- Carries a servo motor's rotor: 7.1 N m peak, 4500 rpm, 392 N radial at the middle of the output end, 147 N axial.
- Datum: the mounting face, z to the rear.
- Output, ahead of the datum: 19 h6 x 35 mm, key 6 x 6 x 22, M5 thread in the end.
- Lip seal for 20 mm, z = 0.5 to 5.5. It is pushed on over the output end.
- Bearings: 20 mm bore at z = 8 to 20; 15 mm bore at 77 to 86.
- Rotor core, 22 mm bore, z = 24.5 to 67.5, with a 3 mm plate at each end. A tab 2.9 mm wide reaches in to 10 mm radius and must line up with the key.
- Encoder hub, 15 mm bore, from z = 86.5, clocked to the key by a 2.5 mm dowel 5.3 mm off the axis and held by a central M4 screw.
- 60,000 a year.

Bearings, core and hub slide on from one end or the other, so the diameters step down both ways from a 24.5 mm collar. The collar stops the front bearing on one side and the rotor's plates on the other.

I turn it from C45 bar and grind the seats. Both journals are 0.01 mm over the bearing bores. The core's seat is knurled to 22.06 mm to grip plates and core. Bending at the front bearing's edge is 392 x 25.5 = 10 N m, or 13 MPa on 20 mm, so the fits set the sizes and not strength.

An R6 blend leads from 19 to 20 mm and guides the seal's lip onto its track. It leaves 29.6 mm of the 35 at 19 mm.

I have the seal's track induction-hardened to 55 HRC, 1 mm deep, from z = -1 to 7, ahead of grinding. At 4500 rpm the lip rubs at π x 20 x 75 = 4,700 mm/s, or 4.7 m/s, which calls for about 55 HRC, and plain C45 bar has less than 25; on that the lip would wear a groove and leak. The hardening stops 1 mm short of the front bearing.

The output keyway, the 3 mm core keyway and the dowel's hole all lie at the same angle, so key, poles and encoder agree. The tail ends at z = 92 with an M4 thread 9 mm deep.

The part in CadQuery (millimetres):

```python
"""Shaft."""

import math
import cadquery as cq

BRACKET_REAR = 86
EDGE = 0.5  # chamfers and lead-ins
DOWEL_D = 2.5
DOWEL_PRESS = DOWEL_D - 0.02
HUB_DOWEL_AT = (0, 5.3)
HUB_DOWEL_L = 6
PILOT_H = 3
RECESS_DEPTH = 2.5
LIP_T = 1
SEAL_W = 5
SEAL_AT = RECESS_DEPTH + LIP_T - PILOT_H
SEAL_SEAT = SEAL_AT + SEAL_W + EDGE
FRONT_BEARING = (20, 42, 12, 27)  # bore, outside, width, inner ring's outside
REAR_BEARING = (15, 32, 9, 20.4)  # clearance C3: it takes the thrust, and keeps some play on its tight journal
WAVE_WASHER_HIGH = 2
FRONT_BEARING_AT = SEAL_SEAT + WAVE_WASHER_HIGH
REAR_BEARING_AT = BRACKET_REAR - REAR_BEARING[2]
JOURNAL_GRIP = 0.01  # k5
SHAFT_D, SHAFT_OUT = 19, 35
BLEND_R, BLEND_END = 6, -3  # the blend that leads the seal onto its track, which is induction-hardened to 55 HRC from z = -1 to 7, then ground
KEY_W = 6
KEYWAY_L = 25
KEYWAY_DEPTH = 3.5
KEYWAY_W = KEY_W - 0.02  # P9: the key is driven in
END_THREAD, END_THREAD_L, END_DRILL_L = 5, 10, 14
END_RECESS_D, END_RECESS_DEPTH = 11, 0.4
COLLAR_D = 24.5
CORE_BORE, CORE_GRIP = 22, 0.06  # knurled seat, drawn plain over its crests
CORE_KEYWAY_W, CORE_KEYWAY_FLOOR = 3, 9.9  # clocks the poles to the key and the encoder's hub
NECK_D = 19.5
TAIL_END, TAIL_PLAY = 92, 0.01  # g5
TAIL_THREAD, TAIL_THREAD_L, TAIL_DRILL_L = 4, 9, 12
SHEET, SHEETS = 0.5, 86
STACK_AT = 24.5
STACK_L = SHEET * SHEETS
STACK_END = STACK_AT + STACK_L
PLATE_T = 3


def tan(degrees):
    return math.tan(math.radians(degrees))


def section(points):
    """A half section through the axis, from (diameter, z) corners."""
    return cq.Workplane("XZ").polyline([(d / 2, z) for d, z in points]).close()


FRONT_JOURNAL, REAR_JOURNAL = FRONT_BEARING[0] + JOURNAL_GRIP, REAR_BEARING[0] + JOURNAL_GRIP
CORE_SEAT, TAIL_D = CORE_BORE + CORE_GRIP, REAR_BEARING[0] - TAIL_PLAY
COLLAR_AT, SEAT_AT, SEAT_END = FRONT_BEARING_AT + FRONT_BEARING[2], STACK_AT - PLATE_T, STACK_END + PLATE_T
BLEND_AT = BLEND_END - math.sqrt(BLEND_R ** 2 - (BLEND_R - (FRONT_JOURNAL - SHAFT_D) / 2) ** 2)
SHAFT_FRONT = [(SHAFT_D - 2 * EDGE, -SHAFT_OUT), (SHAFT_D, -SHAFT_OUT + EDGE), (SHAFT_D, BLEND_AT), (FRONT_JOURNAL, BLEND_END), (FRONT_JOURNAL, COLLAR_AT),
               (COLLAR_D - 2 * EDGE, COLLAR_AT), (COLLAR_D, COLLAR_AT + EDGE), (COLLAR_D, SEAT_AT)]
SHAFT_REAR = [(TAIL_D - 2 * EDGE, TAIL_END), (TAIL_D, TAIL_END - EDGE), (TAIL_D, BRACKET_REAR), (REAR_JOURNAL, BRACKET_REAR - EDGE), (REAR_JOURNAL, REAR_BEARING_AT), (NECK_D - 2 * EDGE, REAR_BEARING_AT),
              (NECK_D, REAR_BEARING_AT - EDGE), (NECK_D, SEAT_END + 1.5), (CORE_SEAT - 2 * EDGE, SEAT_END + 1.5), (CORE_SEAT, SEAT_END), (CORE_SEAT, SEAT_AT), (COLLAR_D, SEAT_AT)]
KEYWAY_FLOOR = SHAFT_D / 2 - KEYWAY_DEPTH
CORE_KEYWAY_AT = STACK_AT - CORE_KEYWAY_W / 2
END_MOUTH, TAIL_MOUTH = END_THREAD + 1.2, TAIL_THREAD + 1  # 60 degree centres

front, mouth = -SHAFT_OUT, -SHAFT_OUT + END_RECESS_DEPTH
outline = [(d / 2, z) for d, z in [*SHAFT_FRONT[3:], *SHAFT_REAR[-2::-1], (0, TAIL_END), (0, front), *SHAFT_FRONT[:3]]]
shaft = (
    cq.Workplane("XZ")
    .polyline(outline[:-1])
    .lineTo(*outline[-1])
    .tangentArcPoint(outline[0], relative=False)
    .close()
    .revolve(360, (0, 0, 0), (0, 1, 0))
)

end_hole = section([(0, front), (END_RECESS_D, front), (END_RECESS_D, mouth), (END_MOUTH, mouth), (END_THREAD, mouth + (END_MOUTH - END_THREAD) / 2 / tan(30)), (END_THREAD, front + END_THREAD_L),
                    (4.2, front + END_THREAD_L), (4.2, front + END_DRILL_L), (0, front + END_DRILL_L + 4.2 / 2 / tan(70))]).revolve(360, (0, 0, 0), (0, 1, 0))
tail_hole = section([(0, TAIL_END), (TAIL_MOUTH, TAIL_END), (TAIL_THREAD, TAIL_END - (TAIL_MOUTH - TAIL_THREAD) / 2 / tan(30)), (TAIL_THREAD, TAIL_END - TAIL_THREAD_L),
                     (3.3, TAIL_END - TAIL_THREAD_L), (3.3, TAIL_END - TAIL_DRILL_L), (0, TAIL_END - TAIL_DRILL_L - 3.3 / 2 / tan(70))]).revolve(360, (0, 0, 0), (0, 1, 0))
keyway = (
    cq.Workplane(cq.Plane((0, KEYWAY_FLOOR, front), (0, 0, 1), (0, 1, 0)))
    .slot2D(2 * KEYWAY_L, KEYWAY_W)
    .extrude(KEY_W)
)
core_keyway = (
    cq.Workplane(cq.Plane((0, CORE_KEYWAY_FLOOR, REAR_BEARING_AT), (0, 0, 1), (0, 1, 0)))
    .slot2D(2 * (REAR_BEARING_AT - CORE_KEYWAY_AT), CORE_KEYWAY_W)
    .extrude(CORE_KEYWAY_W)
)
hub_dowel = cq.Workplane("XY", origin=(*HUB_DOWEL_AT, TAIL_END)).circle(DOWEL_PRESS / 2).extrude(-HUB_DOWEL_L)

result = shaft.cut(end_hole).cut(tail_hole).cut(keyway).cut(core_keyway).cut(hub_dowel)
```
